- A crate hangs in a gripper just below these blocks. They keep it from jumping up at a hard stop, and must not scar its plastic rim.
- Datum: the lower face of a 40 mm wide aluminium rail, at the rail's middle line.
- The crate's rim hangs 46 mm below. It is 14 mm wide, from the middle line inward, and needs about 2 mm of play above it.
- In the rail: one M8 thread, 20 mm deep, on the middle line.
- Inward, a sheet metal part stands 20 mm from the middle line.
- Load: 95 N upward a block, with the crate at 2 g. Occasional knocks when the gripper lands.
- Wet, washed down.
- 6,400 a year.

Acetal is softer than any metal pad, slides on the crate's plastic and takes up hardly any water. It also comes as flat bar, so the block is simply sawn off, drilled and chamfered. A sharp edge of acetal can still scar the rim, and the sawn ends and the counterbore's mouth lie across it: the edges of the lower face and of that mouth therefore have a 0.5 mm chamfer.

The height follows from the gap: 46 less 2 mm of play is 44 mm. A width of 30 mm, centred on the rail, covers the rim with 1 mm to spare inward, of which the chamfer takes half, and stays 5 mm off the sheet. A length of 62 mm, or 61 mm between the chamfers, spreads the push over 61 × 14 mm of rim, less the half of the counterbore's 19 mm mouth that lies above it: 712 mm², or 0.13 MPa.

One M8 screw from below holds it. The head must never touch a crate, so an 18 mm counterbore, 11.6 mm deep, takes a washer and sinks the head by 2 mm. The washer spreads the screw's force over 137 mm² of plastic. An M8's usual 25 N m would still press that with 114 MPa and crush it, so the screw gets only 4 N m, which is about 2.5 kN or 18 MPa, and a thread locker, since acetal creeps. The crate pushes the block against the rail, so the screw needs no more. A 50 mm screw then finds 16 mm of thread in the rail.

The model, in FreeCAD:

```python
"""Guide block. The origin is the block's centre, with Z up and X along the rail, so the rail's lower face lies at Z = 22."""

import FreeCAD as App
import Part
from FreeCAD import Vector

Z = Vector(0, 0, 1)
STOCK = 3
CLEAR = {3: 3.4, 4: 4.5, 5: 5.5, 6: 6.6, 8: 9, 10: 11, 12: 13.5, 16: 17.5, 20: 22, 24: 30}
GUIDE_BLOCK = (62, 30, 44)
GUIDE_SCREW_SEAT, GUIDE_WASHER = 10, (16, 3.8, 1.6)  # ISO 7089 M8: outside, wall, thickness
EDGE_BREAK = 0.5  # chamfer on the edges that can touch the crate's rim


def drilled(way, points, d, depth):
    """Holes that open toward way at these points."""
    return [Part.makeCylinder(d / 2, depth + STOCK, p + way * STOCK, way * -1) for p in points]


size = GUIDE_BLOCK
bottom = Z * (-size[2] / 2)
holes = [
    *drilled(Z * -1, [bottom], 18, GUIDE_SCREW_SEAT + GUIDE_WASHER[2]),
    *drilled(Z * -1, [bottom], CLEAR[8], size[2] + 1),
]

bar = Part.makeBox(*size, Vector(*size) * -0.5)
for hole in holes:
    bar = bar.cut(hole)

# the lower face's outline and the counterbore's mouth
edges = [e for e in bar.Edges if abs(e.CenterOfMass.z - bottom.z) < 1e-4]
result = bar.makeChamfer(EDGE_BREAK, edges)
Part.show(result)
```
